To form the head of a saw-chain rivet, a hand-cranked spindle turns this tool against it with 2 kN and 3 N m. The head to be formed needs a face 5.56 mm wide and 8.73 mm long. From the spindle's mouth inwards, its socket is a hexagon 10.15 mm across flats as far as 9.5 mm. Then comes a groove for an O-ring of 9.5 × 1.5 mm, centred at 10.5 mm, and a round bore of 10.3 mm that ends at 13 mm on a flat web with a 5 mm hole. The O-ring stays in the spindle and should hold the tool by friction, so that fingers can change it. A spanner on the tool must be able to hold the spindle still while a lock nut is tightened. There are 3,000 to make each year.

Hexagon bar of 10 mm fits the socket as it comes, so the tool is turned from that, in O1 tool steel. It is hardened after the face is milled, because it rubs on steel rivets.

It is 18 mm long: 13 mm go in, down to the web, and 5 mm stand out for fingers or a spanner. The inner 5 mm are turned to a round tail of 9.8 mm, which slightly stretches the O-ring, and a small chamfer leads it in. That leaves 8 mm of hexagon in the socket for the torque. The tail's end presses on the web with about 43 MPa.

The hollow is 5.56 × 8.73 mm and 0.68 mm deep, with a 6 mm radius across. Because it is oblong, it touches the round rivet in two small patches and spreads it as it turns, instead of pressing the whole head at once. The hexagon's corners are coned off at 45° to a round face 9.7 mm across, which leaves 0.5 mm beyond the hollow's ends.

CAD program (FreeCAD, mm):

```python
"""Spinner die. z = 0 is the tail's end, 13 mm inside the spindle's mouth; +Z points out of the socket."""

from math import cos, radians, sin, sqrt

import FreeCAD as App
import Part
from FreeCAD import Vector

EDGE = 0.5
DIE_AF, DIE_L = 10, 18  # hexagon across flats, whole length
TAIL_D, TAIL_L, LEAD_IN = 9.8, 5, 0.3
FORM = (5.56, 8.73, 6)


def sag(radius, width):
    """How deep a ball of that radius sinks to leave a hollow of that width."""
    return radius - sqrt(radius**2 - width**2 / 4)


width, length, radius = FORM
face = length / 2 + EDGE

tail = Part.makeCylinder(TAIL_D / 2, TAIL_L)
tail = tail.makeChamfer(LEAD_IN, [e for e in tail.Edges if e.BoundBox.ZMax < LEAD_IN])

corner = DIE_AF / 2 / cos(radians(30))
hexagon = Part.makePolygon(
    [Vector(corner * cos(radians(60 * i)), corner * sin(radians(60 * i)), TAIL_L) for i in range(6)]
    + [Vector(corner, 0, TAIL_L)]
)
body = Part.Face(hexagon).extrude(Vector(0, 0, DIE_L - TAIL_L))
cone = Part.makeCone(face + DIE_L, face, DIE_L)

half = (length - width) / 2
bend = radius * sqrt(0.5)
start, end = Vector(-half - radius, 0, 0), Vector(half + radius, 0, 0)
left, right = Vector(-half, 0, radius), Vector(half, 0, radius)
profile = Part.Wire([
    Part.Arc(start, Vector(-half - bend, 0, bend), left).toShape(),
    Part.LineSegment(left, right).toShape(),
    Part.Arc(right, Vector(half + bend, 0, bend), end).toShape(),
    Part.LineSegment(end, start).toShape(),
])
hollow = Part.Face(profile).revolve(Vector(0, 0, 0), Vector(1, 0, 0), 360)
hollow.translate(Vector(0, 0, DIE_L + radius - sag(radius, width)))

result = tail.fuse(body).common(cone).cut(hollow)
Part.show(result)
```
